We need the piece that hangs a rover's middle wheel fork from its suspension tube. Datum: the fork bridge's flat top face, straight above the axle. The tube is 25 mm across and comes down from the rear at 25 degrees. Its socket's mouth is centred 27.5 mm behind the axle line and 27.6 mm above the bridge; the tube goes in 28 mm, and a 5 mm pin crosses it horizontally, 14 mm from the mouth.

The bridge has two M5 clearance holes 12 mm ahead of the axle line, 8 mm either side of the tube's plane, with screws from below. The wheel's mid-plane is 53 mm to one side of that plane, and the wheel can push up with 370 N and outward with 100 N, at the ground 204.5 mm below the datum. One design should serve left and right; two a year.

It is a socket on a slope with a flat foot, so I profile it from the side in 6061, 32 mm wide, and then tilt it to bore the socket. That leaves 3.4 mm of wall at the tube's sides. The socket is 25.2 mm, which gives the epoxy 0.1 mm all round.

The M5 threads go 12 mm up, ahead of the socket's blind end, where the block is solid. The offset wheel tries to roll the fork about the foot's edge: 370 N x 37 mm + 100 N x 204.5 mm = 34 N m, which pulls the farther screw with about 1.3 kN. M5 carries that easily.

The pin hole goes right through and is countersunk on both sides, so the pin can be driven from either. The block is symmetric about the tube's plane, and so fits left and right.

The part in CadQuery (millimetres):

```python
"""Middle block. Origin at the middle axle's height."""

import math
import cadquery as cq

PITCH = {2: 0.4, 2.5: 0.45, 3: 0.5, 4: 0.7, 5: 0.8, 6: 1.0, 8: 1.25, 10: 1.5, 12: 1.75}  # ISO metric coarse
LEAD_IN = 0.5
SPRING_PIN_D, PIN_SINK = 5, 2
BOND = 0.2  # on the diameter, for the epoxy round a drawn tube
TYRE_D = 175
AXLE_Z = TYRE_D / 2
ROCKER_Z = 425
MIDDLE_X = 192
REAR_SLOPE = 21
BOGIE_SLOPE = 25
BOGIE_REACH = 372
BOGIE_X = BOGIE_REACH * math.cos(math.radians(REAR_SLOPE))
BOGIE_Z = ROCKER_Z - BOGIE_REACH * math.sin(math.radians(REAR_SLOPE))
LEG_W = 42
MIDDLE_TOP = 117
TUBE_D = 25
SOCKET_DEPTH = 28
SOCKET_W = 32
SOCKET_BORE = TUBE_D + BOND
MIDDLE_REACH, BLOCK_BACK, BLOCK_SCREWS = 141, -20, [(-12, -8), (-12, 8)]  # from the bogie pivot along the tube to the middle block
Y = cq.Vector(0, 1, 0)


def xz(r, angle):
    """A point of the side view, r from the origin; the angle runs from +x towards +z."""
    return cq.Vector(r * math.cos(math.radians(angle)), 0, r * math.sin(math.radians(angle)))


def flat(point):
    return point.x, point.z


def tapped(body, plane, points, d, depth):
    """Blind threads, drilled three pitches deeper."""
    return (
        body.copyWorkplane(cq.Workplane(plane))
        .pushPoints(points)
        .cboreHole(d - PITCH[d], d, depth, depth + 3 * PITCH[d])
    )


MIDDLE_MOUTH = cq.Vector(BOGIE_X - MIDDLE_X, 0, BOGIE_Z - AXLE_Z) + xz(MIDDLE_REACH, 180 + BOGIE_SLOPE)

out, across = xz(1, BOGIE_SLOPE), xz(1, 90 + BOGIE_SLOPE)
high, low = MIDDLE_MOUTH + across * (SOCKET_W / 2), MIDDLE_MOUTH - across * (SOCKET_W / 2)
top = (
    cq.Workplane("XZ")
    .polyline([(BLOCK_BACK, MIDDLE_TOP), (LEG_W / 2, MIDDLE_TOP), flat(low), flat(high), (BLOCK_BACK, high.z)])
    .close()
    .extrude(SOCKET_W / 2, both=True)
)

# A socket that opens along out, with the hole of its spring pin
top = top.copyWorkplane(cq.Workplane(cq.Plane(MIDDLE_MOUTH, Y, out))).cskHole(
    SOCKET_BORE, SOCKET_BORE + 2 * LEAD_IN, 90, SOCKET_DEPTH
)
for side in (Y * -1, Y):
    pin = MIDDLE_MOUTH - out * (SOCKET_DEPTH / 2) + side * (SOCKET_W / 2)
    top = top.copyWorkplane(cq.Workplane(cq.Plane(pin, out, side))).cskHole(
        SPRING_PIN_D, SPRING_PIN_D + 2 * PIN_SINK, 90, SOCKET_W / 2
    )

underside = cq.Plane((0, 0, MIDDLE_TOP), (1, 0, 0), (0, 0, -1))
top = tapped(top, underside, BLOCK_SCREWS, 5, 12)

result = top
```
